Design the housing for the electronics on the side of a pump; 3,000 a year, in ordinary lab air. Zero lies on the pump's flat, midway across it, x right, y up, z outward, in mm.

The flat has M3 threads at (±44.5, 12.5) and (±41.5, -12.5). A socket panel, 97.5 x 31.5 x 1.5, has its back at z 28 and uses the same four positions. It comes in from the front with a circuit board behind it, 81 x 29 with its lower corners cut away, reaching back to z 13.7. Sockets stand out to z 34.5 and should be protected from knocks. A power connector with a 10 mm body passes through the right-hand end at y -1, z 8.5, with a 13 mm nut inside.

The pump's axis is 63 behind the flat, and nothing may reach more than 120 from it. The foot plane is 20.5 below zero. The flat ends 19.5 above zero, where the pump juts out over it by up to 19.5. Cable pulls are the only load. It should look finished.

An open frame with thin walls, inner corners and four posts would waste most of a milled block, and 3,000 a year pays for a die. I cast it in A380 and powder-coat it.

The frame is 104 by 38 mm with walls 2.2 mm thick at the pump. The outside has 1 degree of draft. One core shapes the room from the pump's side and another the panel's seat from the front, so the die needs no slides. Only the four 3.4 mm screw holes and the 10.2 mm connector hole are drilled.

A ledge 2.2 mm thick carries the panel at 28 mm, with a window at least 0.3 mm larger all round than the board. Four bosses beside the room let long screws clamp panel and box to the pump together. The lips beyond the panel follow a 108 mm radius about the pump's axis. Above and below the sockets they stand about 3 mm or more ahead of them, and they stay within the 120 mm limit.

The model, in build123d:

```python
"""Drive box."""

from math import radians, tan
from build123d import *

FLAT_X = 63
BOX_W, BOX_H, BOX_WALL, BOX_CORNER, BOX_BOW_R, BOX_DRAFT = 104, 38, 2.2, 3, 108, 1
BOSS_R, CORE_DRAFT = 2.7, 1.5
PANEL_Z = 28
PANEL_W = 97.5
PANEL_H = 31.5
PANEL_PLAY = 0.5
PANEL_SCREWS = [(-44.5, 12.5), (44.5, 12.5), (-41.5, -12.5), (41.5, -12.5)]
DC_Y, DC_Z, DC_D = -1, 8.5, 10
CONTROL_W = 81
CONTROL_H = 29
DC_SEAT = Pos(BOX_W / 2 - DC_Z * tan(radians(BOX_DRAFT)), DC_Y, DC_Z) * Rot(0, 90 - BOX_DRAFT, 0)
DOWN = (Align.CENTER, Align.CENTER, Align.MAX)
CUT = Mode.SUBTRACT


def outline(points):
    """A face through (x, y) or (x, y, corner radius)."""
    with BuildSketch() as sketch:
        Polygon(*[p[:2] for p in points], align=None)
        for x, y, r in (p for p in points if any(p[2:])):
            fillet(sketch.vertices().sort_by_distance((x, y, 0))[0], r)
    return sketch.face()


def bore(d, depth):
    Cylinder(d / 2, depth, align=DOWN, mode=CUT)


def mirrored(right):
    return right + [(-x, y, r) for x, y, r in right[::-1]]


def control_outline(grow=0):
    """Its lower corners are cut back for the panel screws."""
    x, y = CONTROL_W / 2 + grow, CONTROL_H / 2 + grow
    return mirrored([(x - 5, -y, 1.5), (x - 5, 7 - y, 1.5), (x, 7 - y, 1.5), (x, y, 1.5)])


def rounded(w, h, corner):
    return mirrored([(w / 2, -h / 2, corner), (w / 2, h / 2, corner)])


def drafted(points, z0, z1, angle, edge=0):
    """A block that narrows upward by the draft angle, its small end rounded."""
    with BuildPart() as part:
        extrude(Pos(0, 0, z0) * outline(points), z1 - z0)
        draft(part.faces().filter_by(Axis.Z, reverse=True), Plane.XY.offset(z0), angle)
        if edge:
            fillet(part.faces().filter_by(Axis.Z).sort_by(SortBy.AREA)[0].edges(), edge)
    return part.part


def box_room():
    """The room behind the panel's ledge, between the four screw bosses, and the window in the ledge."""
    x, y, r, ledge = BOX_W / 2 - BOX_WALL, BOX_H / 2 - BOX_WALL, BOSS_R, PANEL_Z - BOX_WALL
    (x1, y1), (x0, y0) = PANEL_SCREWS[1::2]
    right = [(x0 - r, -y, 1.5), (x0 - r, y0 + r, 2.5), (x0 + r, y0 + r, 2.5), (x0 + r, -y, 1.5), (x, -y, 1.5),
             (x, y1 - r, 1.5), (x1 - r, y1 - r, 2.5), (x1 - r, y, 1.5)]
    with BuildPart() as part:
        add(drafted(mirrored(right), 0, ledge, CORE_DRAFT, 0.6))
        add(drafted(control_outline(0.5), ledge - 1, PANEL_Z, 2 * CORE_DRAFT))
    return part.part


def box_casting():
    front = BOX_BOW_R - FLAT_X + 1
    with BuildPart() as part:
        add(drafted(rounded(BOX_W, BOX_H, BOX_CORNER), 0, front, BOX_DRAFT))
        with Locations((0, 0, -FLAT_X)):  # the lips bow about the pump's axis
            Cylinder(BOX_BOW_R, 2 * BOX_H, rotation=(90, 0, 0), mode=Mode.INTERSECT)
        add(drafted(rounded(PANEL_W + 2 * PANEL_PLAY, PANEL_H + 2 * PANEL_PLAY, 1), PANEL_Z, front, -CORE_DRAFT, PANEL_PLAY), mode=CUT)
        add(box_room(), mode=CUT)
    return part.part


with BuildPart() as part:
    add(box_casting())
    with Locations((0, 0, PANEL_Z)), Locations(*PANEL_SCREWS):
        bore(3.4, PANEL_Z)
    with Locations(DC_SEAT * Pos(0, 0, 1)):
        bore(DC_D + 0.2, BOX_WALL + 2)

result = part.part
```
